- Front half of the ball that hides a robot's shoulder drive. One part for both arms, so 1,600 a year.
- Datum: the shoulder's centre; x outward, y to the rear.
- Drive inside: front face at y -28.7 with M2.5 threads at (x, z) = (-32, ±9) and domed screw heads, 4.7 across and 1.4 high, at (-37, ±13) and (25.6, 0); its nose reaches y -30.5. Its output, 28 across, turns on the y axis and ends at y -35.
- The arm's link turns on that output. Its inner face lies at y -35 out to radius 26.7, then slopes back at 45 degrees to y -22 at radius 39.7; the bend between has an inside radius of 4.5. The link is 24 wide here, with a round end of 30 on the output. It swings from hanging to 100 degrees outward, never toward the body. It must not rub.
- Rear half: meets this one at y 0, with one 2.9 mm screw from behind at x 38, z 0.
- The arm's fork turns round the ball with an inside radius of 50. Toward the body it is open, 78 wide, and stays so through the whole swing.
- Toward the body: a face at x -41 with a hole of 73.5, which should not show. It belongs to the head and nods about the x axis.
- Touched by visitors; indoors.

The link decides this shape. A full ball would hit it, so the front is cut flat at y -34.3, which leaves 0.7 mm. A 45 degree bevel then follows the link's slope with 0.8 mm to spare. At the edge between the two, the link's bend leaves 0.4 mm. Elsewhere the ball has a radius of 49, 1 mm inside the fork.

It is moulded in ABS with a 2 mm wall and pulled forward. The flat's inside then lies at y -32.3, 1.8 mm clear of the drive's nose. The bevel's inside passes the domed screw head at x 25.6 with 0.5 mm to spare. A 30 mm hole lets the output through.

Toward the body the ball runs out into a round neck, 75 across. It is wider than the 73.5 hole behind it, and it stops 2.5 mm short of the face there. With 0.75 mm of overlap it covers the hole only as seen along x: more than 17 degrees off, one looks in through the gap. So the inside of this half's neck is painted matt black, with a paint for ABS and the outside masked. The same is asked of the rear half's designer, and black paint is asked of the drives' designer for what else is seen there: this drive's end, and the face of a second drive behind the hole. A dark line still shows. The neck's front, at y -37.5, stands further forward than the link's inner face, but it passes y -35 only at x -19.6, 4.6 mm clear of the link's round end. The neck's end, 53.7 mm from the centre, reaches past the fork's inside, and stands in the fork's opening with 1.5 mm to spare on each side.

Two wells stand on the drive's front face for M2.5 screws; the arm's fork later hides them in part. Round feet, 8 across, would pass the drive's screw heads by only 0.05 mm, less than a moulding's scatter. So each foot has a flat toward the screw head beside it, 0.4 mm deep and 2 mm high, which leaves 0.45 mm beside the head and 0.6 mm above it. At the outer edge, a cored post takes the screw from the rear half, so no head shows there.

The model, in CadQuery:

```python
"""Front ball cover."""

import math
import cadquery as cq

FAR = 1300  # past every piece
SEAM = 0.4
DRAFT = 0.7  # wells and posts, degrees
LIMB_WALL = 2
WELL_BORE, WELL_OUTSIDE, WELL_FLOOR, WELL_HOLE = 5.4, 8, 1.8, 2.9  # for an M2.5 screw
POST_PILOT, POST_OUTSIDE, POST_DEEP = 2.4, 5.8, 26  # for a 2.9 screw: pilot, outside, pilot's depth
BALL_R, BALL_FLATS, BALL_BEVEL, BALL_NECK, BALL_END, BALL_POST = 49, (-34.3, 38), 60.6, 37.5, -38.5, 38  # the neck ends 2.5 off the face toward the body
ROLL_Y = -35
FOOT_FLAT = (0.4, 2)  # on a well's foot, beside the drive's screw head: depth, height
PINION_TEETH = 17
GEAR_TEETH = 68

# the large drive
MODULE, LENGTH, PLATE = 0.6, 62, 3
FRONT_BEARING_T = 5
HORN, HORN_T = 28, 4
COLUMNS = [(37, 13), (37, -13)]
EXTRA = (6.5, 9)
CENTRES = MODULE * (PINION_TEETH + GEAR_TEETH) / 2
NOSE_Z = LENGTH - HORN_T - 0.5
SEAT_Z = NOSE_Z - FRONT_BEARING_T - 0.8
CASE_Z = SEAT_Z + 1
COVER_Z = CASE_Z + PLATE

ROLL_REAR = ROLL_Y + LENGTH
BALL_FIXES = [(-CENTRES - EXTRA[0], s * EXTRA[1]) for s in (1, -1)]
WELL_Y, WELL_L = ROLL_REAR - COVER_Z, 16
POST_L = 45


def tan(degrees):
    return math.tan(math.radians(degrees))


def spun(origin, *run):
    """A body of revolution through points (radius, height), whose height runs to the front."""
    return (
        cq.Workplane("XY", origin=origin)
        .polyline([(radius, -height) for radius, height in run])
        .close()
        .revolve(360, (0, 0), (0, 1))
    )


def ball_body(inset):
    """The shoulder ball on its neck. Its front is bevelled to let the arm's link pass."""
    r, bevel, front, rear = BALL_R - inset, BALL_BEVEL - inset * math.sqrt(2), BALL_FLATS[0] + inset, BALL_FLATS[1] - inset
    crease = (math.sqrt(2 * r * r - bevel * bevel) - bevel) / 2
    neck, end = BALL_NECK - inset, -BALL_END + 20 * inset
    ball = (
        cq.Workplane("XY")
        .moveTo(0, front)
        .lineTo(-(bevel + front), front)
        .lineTo(-(bevel + crease), crease)
        .threePointArc((-r, 0), (-math.sqrt(r * r - rear * rear), rear))
        .lineTo(0, rear)
        .close()
        .revolve(360, (0, 0), (0, 1))
    )
    stub = (
        cq.Workplane("XZ")
        .polyline([(-14 - inset, 0), (-20 - inset, neck), (-end, neck), (-end, 0)])
        .close()
        .revolve(360, (0, 0), (1, 0))
    )
    if inset:
        # the full circles are the creases
        ball = ball.edges().filter(lambda e: e.IsClosed()).fillet(inset / 2)
        stub = stub.edges().filter(lambda e: e.IsClosed()).fillet(inset / 2)
    return ball.union(stub)


# A cored screw post, whose top lies on the joint
post = spun(
    (BALL_POST, 0, 0),
    (POST_PILOT / 2, 0),
    (POST_OUTSIDE / 2, 0),
    (POST_OUTSIDE / 2 + POST_L * tan(DRAFT), POST_L),
    (0, POST_L),
    (0, POST_DEEP),
    (POST_PILOT / 2 - (POST_DEEP - 1) * tan(DRAFT), POST_DEEP),
    (POST_PILOT / 2, 1),
)

front_half = cq.Workplane("XZ", origin=(0, -SEAM / 2, 0)).rect(2 * FAR, 2 * FAR).extrude(FAR)
room = ball_body(LIMB_WALL).cut(post)
for x, z in BALL_FIXES:
    well = spun(
        (x, WELL_Y, z),
        (0, 0),
        (WELL_OUTSIDE / 2, 0),
        (WELL_OUTSIDE / 2 + WELL_L * tan(DRAFT), WELL_L),
        (0, WELL_L),
    )
    room = room.cut(well)

cover = ball_body(0).intersect(front_half.union(post)).cut(room)

for x, z in BALL_FIXES:
    well_bore = spun(
        (x, WELL_Y, z),
        (0, -1),
        (WELL_HOLE / 2, -1),
        (WELL_HOLE / 2, WELL_FLOOR),
        (WELL_BORE / 2, WELL_FLOOR),
        (WELL_BORE / 2 + (WELL_L - WELL_FLOOR) * tan(DRAFT), WELL_L),
        (0, WELL_L),
    )
    cover = cover.cut(well_bore)

cover = cover.cut(cq.Workplane("XZ").circle((HORN + 2) / 2).extrude(BALL_R))

for (x, z), (u, v) in zip(BALL_FIXES, COLUMNS):  # each well's foot has a flat toward the screw head beside it
    r = WELL_OUTSIDE / 2
    foot = cq.Plane(origin=(x, WELL_Y, z), xDir=(-u - x, 0, v - z), normal=(0, -1, 0))
    flat = (
        cq.Workplane(foot)
        .workplane(offset=-1)
        .moveTo(r + (1 - FOOT_FLAT[0]) / 2, 0)
        .rect(1 + FOOT_FLAT[0], 2 * r)
        .extrude(1 + FOOT_FLAT[1])
    )
    cover = cover.cut(flat)

result = cover  # the neck's inside is painted matt black
```
